In an injection mould, this part catches an 8 mm hardened pin on a slide at the end of each opening stroke and releases it on closing. Datum: the fixing screw's axis and the pocket floor around it; +x is the pin's path on closing.

- Screw: M6 countersunk, 90° head 12 mm across and 3.3 mm high, wholly below the part's top.
- Pocket: 16 mm wide, starting at x = −9 mm and open toward +x for the pin; the part may reach x = 36 mm. The floor drops 0.5 mm beyond x = 6.5 mm. The slide runs below the floor.
- Pin: upright, from the slide through a slot in the floor, parked at x = 28.5 mm, y = 0 against the mould's stop; its end is 7 mm above the datum floor.
- Hold 40 N along +x without friction, drawing the pin to its stop; release below 100 N greased.
- 250,000 catches and releases, with the pin up to 0.1 mm off line.
- Greased, up to 120 °C.
- 4,000 a year; no dies, no furnace.

The pin has to be caught, pulled back and released without a separate spring, so I make a one-piece fork whose arms bend. It is milled from 6 mm spring steel plate bought at 45 HRC, as there is no furnace.

The throat is 7.2 mm, so each arm spreads 0.4 mm as the pin passes. The arms taper from 2.27 mm at the slot's round root to 2.05 mm, which evens out the bending stress. I estimate a 580 MPa peak, or 725 MPa with the pin 0.1 mm off line, so the arms are shot-peened; life is to be tested.

The seats' 4.5 mm radius exceeds the pin's, so only the lips bear, at 16°. With 0.2 mm of preload an arm, an estimated 73 N each, they pull back with 2 × 73 × tan 16.3° = about 43 N.

The eye's flats fit the pocket and keep the jaws in line. A 0.6 mm deep recess above the cone sinks the screw's head 0.3 mm.

The model, in build123d:

```python
"""Clip. The screw's axis is the origin and the top face is z = 0, so the datum floor is at z = -6."""

from math import acos, cos, radians, sin, tan
from build123d import *

HEAD_D = 12
HEAD_RIM = 0.3
HEAD_SUNK = 0.3  # below the clip's face
DOWEL_D = 8
LENGTH = 40
WIDTH = 16
THICK = 6
TIP_X = LENGTH - WIDTH / 2
EDGE_BREAK = 0.15
HOLE_D = 6.6  # ISO 273 clearance for M6
RECESS_D = 12.4
RECESS_DEPTH = HEAD_SUNK + HEAD_RIM
SHOULDER_X, SHOULDER_ANGLE, SHOULDER_R = 7, 40, 1
NECK_Y, NECK_R = 6.5, 4
NECK_X = SHOULDER_X + (WIDTH / 2 - NECK_Y) / tan(radians(SHOULDER_ANGLE))
WAIST_X, WAIST_Y, WAIST_R = 17, 5.8, 40
CROWN_X, CROWN_Y, CROWN_R = 27, 7.3, 15
TIP_Y, TIP_R = 6.7, 1.3
SLOT_W = 8
ROOT_X = 11.5  # centre of the slot's round root
RAMP_X, RAMP_ANGLE, RAMP_R = 22.7, 35, 3
HUMP_R = 1.5
SEAT_X = 28.5  # the dowel's centre, with the slide on its stop
SEAT_R = 4.5  # over the dowel's radius, so that only the lips bear, and draw the slide to its stop
PRELOAD = 0.2
THROAT = 7.2  # the dowel spreads it to pass, which takes a pull of 65 N greased, 77 N dry, and bends the arms to 580 MPa
LIP_R = 1
LIP_SLOPE = acos((THROAT / 2 + LIP_R + PRELOAD) / (DOWEL_D / 2 + LIP_R))  # radians, where the seated dowel bears
LEAD_R = 1.3  # meets the dowel at about 20 degrees, so that it can't lock


def round_corners(sketch, x, y, radius):
    """Rounds the corner nearest to (x, y) and its twin on the other arm."""
    fillet([sketch.vertices().sort_by_distance((x, side * y, 0))[0] for side in (1, -1)], radius)


def clip_outline():
    with BuildSketch() as outline:
        # Eye, shoulders and flanks
        flank = [(0, WIDTH / 2), (SHOULDER_X, WIDTH / 2), (NECK_X, NECK_Y), (WAIST_X, WAIST_Y), (CROWN_X, CROWN_Y), (TIP_X, TIP_Y)]
        with BuildLine():
            CenterArc((0, 0), WIDTH / 2, 90, 180)
            Polyline(*flank, *[(x, -y) for x, y in reversed(flank)])
        make_face()
        for (x, y), radius in zip(flank[1:], (SHOULDER_R, NECK_R, WAIST_R, CROWN_R, TIP_R)):
            round_corners(outline, x, y, radius)
        # Slot, closing in two ramps that rise to the humps behind the seat
        half = SLOT_W / 2
        ramp_end = RAMP_X + half / tan(radians(RAMP_ANGLE))
        with BuildLine():
            CenterArc((ROOT_X, 0), half, 90, 180)
            Polyline((ROOT_X, half), (RAMP_X, half), (ramp_end, 0), (RAMP_X, -half), (ROOT_X, -half))
        make_face(mode=Mode.SUBTRACT)
        # Seat: an arc in each jaw, which meets the dowel at the lip
        back = SEAT_R - DOWEL_D / 2
        with BuildSketch(mode=Mode.SUBTRACT):
            for side, mode in ((1, Mode.ADD), (-1, Mode.INTERSECT)):
                with Locations((SEAT_X - back * sin(LIP_SLOPE), side * (PRELOAD + back * cos(LIP_SLOPE)))):
                    Circle(SEAT_R, mode=mode)
        # Throat
        with Locations((SEAT_X, 0)):
            Rectangle(DOWEL_D, THROAT, align=(Align.MIN, Align.CENTER), mode=Mode.SUBTRACT)
        round_corners(outline, RAMP_X, half, RAMP_R)
        round_corners(outline, SEAT_X - DOWEL_D / 2, half / 2, HUMP_R)
        round_corners(outline, SEAT_X, THROAT / 2, LIP_R)
        round_corners(outline, TIP_X, THROAT / 2, LEAD_R)
    return outline.sketch


with BuildPart() as clip:
    extrude(clip_outline(), amount=THICK, dir=(0, 0, -1))
    chamfer(clip.faces().sort_by(Axis.Z)[-1].edges(), EDGE_BREAK)
    # Recess and 90 degree seat for the DIN 7991 M6 head
    CounterBoreHole(HOLE_D / 2, RECESS_D / 2, RECESS_DEPTH)
    with Locations((0, 0, -RECESS_DEPTH)):
        CounterSinkHole(HOLE_D / 2, HEAD_D / 2, counter_sink_angle=90)

result = clip.part
```
